Users will open this door every few minutes of flying, without tools. It closes the belly of a small quadcopter and carries the cell.

Take the middle of the hatch's front edge, on the outer face, as zero; y runs back and z up into the hull. The belly's floor is 1 mm thick, and its outer face stands 7.2 mm above the ground. The hatch is 14.4 mm wide at the front, 20.8 from y 5.2 to 39, and then narrows to 12.8 up to its rear edge at y 50.6. A fingernail recess 10 wide and 3 long lies just ahead of it.

The cell, 20 x 32 x 7.5 and 8 g, rests on the door from y 5.6. Its plug and leads need a strip 6.5 wide behind it. Inside there is free height of 9 mm over the first 4.2 mm, and 2.5 mm of clear floor behind the rear edge.

In a hard landing the cell pushes down with 25 N. Quantity: 200,000 a year.

I mould door and latch as one ABS piece, which saves a spring and a screw.

Two hooks at the rear reach 1.4 mm over the belly's floor and go in first. At the front a hairpin spring with 0.95 mm legs stands 8.5 mm tall in the free space. Its two barbs overlap the floor by 0.7 mm. Their faces are square, so the cell's weight cannot cam them out.

A lip between the barbs reaches into the nail recess. I expect about 5 N to free it. With an 8 mm lever on a section of 13 x 0.95 mm, that is 5 x 8 / 2.0 = 20 MPa, which ABS stands repeatedly.

Two ribs beside the plug's strip stiffen the narrow tail and carry the load back to the hooks. The hairpin's gap opens downward, so a blade of the mould can form it without a slide.

The hard landing decides the door's stiffness. A plain 1 mm plate spans 52 mm from barbs to hooks, and 25 N spread over the cell's length bends it with 218 N mm. On a section of 20.5 x 1 mm that is 218 / 3.4 = 64 MPa, where ABS yields near 40, and the plate would sag over 10 mm and slip off its hooks. So the door has two ribs on its outer face, 1 mm wide and 3 mm deep, 4.5 mm either side of the middle and from y 4 to 50. They bring it to 218 / 8.1 = 27 MPa and about 1 mm of sag, and leave 4.2 mm above the ground.

CAD program (CadQuery, mm):

```python
"""Battery door, with its outer face down. The brief's zero lies at (0, -19.1, 7.2) here; y runs back and z up, as in the brief."""

import math
import cadquery as cq

WALL = 0.95
GAP = 0.1  # between mouldings that nest or run
FLOOR = 7.2
BOARD_Z = 17.8
CELL = (20, 32, 7.5)
CELL_Y = 2.5
CELL_FRONT, CELL_END = CELL_Y - CELL[1] / 2, CELL_Y + CELL[1] / 2
BAY_X = CELL[0] / 2 + 0.4
BAY_FRONT = CELL_FRONT - 0.4
BAY_REAR = CELL_END + 0.4
PLUG_GAP = 7.6
LATCH_X, LATCH_ROOT, LATCH_FACE, LATCH_BEND_Z, LATCH_BEND_R = 7, -15.2, -19, 14.2, 1.5
LATCH_BEND_Y = LATCH_ROOT - 0.1 - LATCH_BEND_R
BARB = 0.7
LIP = 0.8
NAIL_WIDTH = 10
HOOK = 1.4
KEEL_X, KEEL_T, KEEL_DEPTH = 4.5, 1.1, 3  # two ribs under the door; their draft leaves 1 mm of mean thickness
HATCH_FRONT, HATCH_REAR, HATCH_TAIL_X = LATCH_FACE - GAP, 31.5, 6.4
HATCH = [(LATCH_X + 0.2, HATCH_FRONT, 0), (LATCH_X + 0.2, BAY_FRONT, 0), (BAY_X, BAY_FRONT, 0), (BAY_X, BAY_REAR + WALL, 0), (HATCH_TAIL_X, 23.5, 1), (HATCH_TAIL_X, HATCH_REAR, 1)]


def whole(half):
    return [*half, *((-x, y, r) for x, y, r in reversed(half))]


def outline(corners, inset=0, z=0):
    """The wire of an anticlockwise outline at height z, drawn in by inset."""
    points = [cq.Vector(x, y, z) for x, y, _ in corners]
    ways = [(b - a).normalized() for a, b in zip(points, points[1:] + points[:1])]
    bends = []
    for point, (_, _, radius), before, after in zip(points, corners, ways[-1:] + ways, ways):
        turn = math.atan2(before.cross(after).z, before.dot(after))
        both = before + after
        corner = point + cq.Vector(-both.y, both.x, 0) * (inset / (1 + math.cos(turn)))
        leg = (radius - math.copysign(inset, turn)) * math.tan(abs(turn) / 2) if radius else 0
        bends.append((corner - before * leg, before, corner + after * leg, radius))
    edges = []
    for (start, way, end, radius), following in zip(bends, bends[1:] + bends[:1]):
        if radius:
            edges.append(cq.Edge.makeTangentArc(start, way, end))
        edges.append(cq.Edge.makeLine(end, following[0]))
    return cq.Wire.assembleEdges(edges)


def rib(x0, x1, y0, y1, start, end, draft=1):
    """A block with these sides at height start, which narrows toward end."""
    inset = abs(end - start) * math.tan(math.radians(draft))
    return (
        cq.Workplane("XY", origin=((x0 + x1) / 2, (y0 + y1) / 2, start))
        .rect(x1 - x0, y1 - y0)
        .workplane(offset=end - start)
        .rect(x1 - x0 - 2 * inset, y1 - y0 - 2 * inset)
        .loft(ruled=True)
    )


def both_sides(solid):
    return solid.mirror("YZ", union=True)


def latch_width():
    return rib(-LATCH_X, LATCH_X, -25, -10, FLOOR, BOARD_Z, 3)


def hairpin(inset=0):
    """The outside of the latch's spring, or the gap between its legs."""
    r = LATCH_BEND_R - inset
    return (
        cq.Workplane("YZ")
        .moveTo(LATCH_BEND_Y + r, LATCH_BEND_Z)
        .threePointArc((LATCH_BEND_Y, LATCH_BEND_Z + r), (LATCH_BEND_Y - r, LATCH_BEND_Z))
        .lineTo(LATCH_FACE + inset, FLOOR)
        .lineTo(LATCH_ROOT - inset, FLOOR)
        .close()
        .extrude(LATCH_X, both=True)
    )


def latch():
    """The barbs lie square on the belly's floor, so the cell's weight cannot cam them out. A fingernail pushes the lip back with 5 N, and pulls the door down by it."""
    low, tip = FLOOR + 1, HATCH_FRONT - BARB
    barb = (
        cq.Workplane("YZ", origin=(NAIL_WIDTH / 2 + GAP, 0, 0))
        .polyline([(tip, low), (LATCH_FACE + 0.6, low), (LATCH_FACE + 0.6, low + 2.6), (tip, low + 0.4)])
        .close()
        .extrude(LATCH_X - NAIL_WIDTH / 2 - GAP)
    )
    lip = rib(0.5 - NAIL_WIDTH / 2, NAIL_WIDTH / 2 - 0.5, LATCH_FACE - LIP, LATCH_FACE + 0.5, FLOOR, low, 0)
    return hairpin().union(both_sides(barb)).union(lip).intersect(latch_width())


plate = cq.Solid.makeLoft(
    [outline(whole(HATCH), GAP + 0.05, FLOOR), outline(whole(HATCH), GAP + 0.1, FLOOR + 1)], True
)
door = (
    cq.Workplane(obj=plate)
    .cut(rib(-BAY_X, BAY_X, HATCH_FRONT - 1, LATCH_ROOT - WALL / 2, FLOOR, FLOOR + 1, 0))
    .union(latch())
    .cut(hairpin(WALL))
)
# Two hooks lie on the belly's floor, and ribs carry the cell's weight back to them
door = door.union(both_sides(rib(PLUG_GAP / 2 - 0.5, HATCH_TAIL_X - 0.6, HATCH_REAR - 2.2, HATCH_REAR + HOOK, FLOOR + 1, FLOOR + 2.1, 3)))
door = door.union(both_sides(rib(PLUG_GAP / 2 + 0.2, PLUG_GAP / 2 + 0.2 + WALL, BAY_REAR + WALL + 0.5, HATCH_REAR - 0.5, FLOOR + 0.5, FLOOR + 3.4)))
# Two ribs on the outer face keep the plate from bending off its hooks in a hard landing
door = door.union(both_sides(rib(KEEL_X - KEEL_T / 2, KEEL_X + KEEL_T / 2, LATCH_ROOT + GAP, HATCH_REAR - 0.6, FLOOR + 0.3, FLOOR - KEEL_DEPTH)))

result = door
```
